A 13 kg battery is lowered by hand into a drone's sheet-metal cradle many times a day. A guide on each cradle wall must catch it, lead it on to its socket and steady it in flight.

Datum: the cradle wall's inner face, and the frame's top.
- Cradle walls: 254 mm apart, floor 173 mm below the frame's top with a 2 mm bend radius. Each wall has 4.5 mm holes on the guide's centre line, 43, 98 and 153 mm down.
- Pack: 248 mm wide. The groove in each side is 30.5 mm wide and its bottom lies 9.25 mm from the wall. At the pack's foot it flares to 40.5 mm and is 5 mm deeper.
- The socket tolerates 0.6 mm of misalignment.
- Force in hard turns: about 100 N per guide.
- Rain and wash water, no grease. 400 a year.

The pack rubs here at every change, so the guide should be the slippery, replaceable half of the pair. Acetal runs dry on the pack's plastic and takes up little water.

Width and thickness follow from the socket's 0.6 mm. At 30 wide and 9 thick the guide has 0.25 mm of play on each side and at the groove's bottom, so it locates the pack before the contacts do.

Nobody lowers 13 kg to within a quarter of a millimetre. The top 30 mm therefore taper to 14 mm wide, and together with the groove's flare they forgive more than 10 mm to either side. Toward the walls the top needs no taper: the groove's deeper foot clears it by 5 mm, and the pack has only 3 mm of room there. Corners are rounded to 5 mm.

It stops 4 mm above the cradle's floor, clear of the bend. It is milled from plate, being one flat outline. Three 5 mm holes take threaded inserts, so the screws come from outside the cradle and no head stands in the pack's way.

The model, in FreeCAD:

```python
"""Battery slide. Stands on the cradle's wall (z = 0); its tapered top catches the pack's groove."""

import FreeCAD as App
import Part
from FreeCAD import Vector

FRAME_Z = 718  # middle plane of the frame, which is RAIL high
RAIL = 30
FRAME_TOP = FRAME_Z + RAIL / 2
BATTERY_FLOOR = 560
SLIDE_WIDTH = 30
SLIDE = 9
SLIDE_LEAD = 8
SLIDE_TAPER = 30
SLIDE_SCREWS_Z = (580, 635, 690)

INSERT_D = 5
SLIDE_HOLES = [(0, z - FRAME_TOP) for z in SLIDE_SCREWS_Z]

half = [(SLIDE_WIDTH / 2, BATTERY_FLOOR + 4 - FRAME_TOP), (SLIDE_WIDTH / 2, -SLIDE_TAPER), (SLIDE_WIDTH / 2 - SLIDE_LEAD, 0)]
points = [Vector(x, y, 0) for x, y in half + [(-x, y) for x, y in reversed(half)]]
front = Part.Face(Part.makePolygon(points + points[:1]))
slide = front.extrude(Vector(0, 0, SLIDE))

corners = [e for e in slide.Edges if abs(e.CenterOfMass.z - SLIDE / 2) < 0.01]
slide = slide.makeFillet(5, corners)

holes = [Part.makeCylinder(INSERT_D / 2, SLIDE + 2, Vector(x, y, -1)) for x, y in SLIDE_HOLES]
slide = slide.cut(holes)

result = slide
Part.show(result)
```
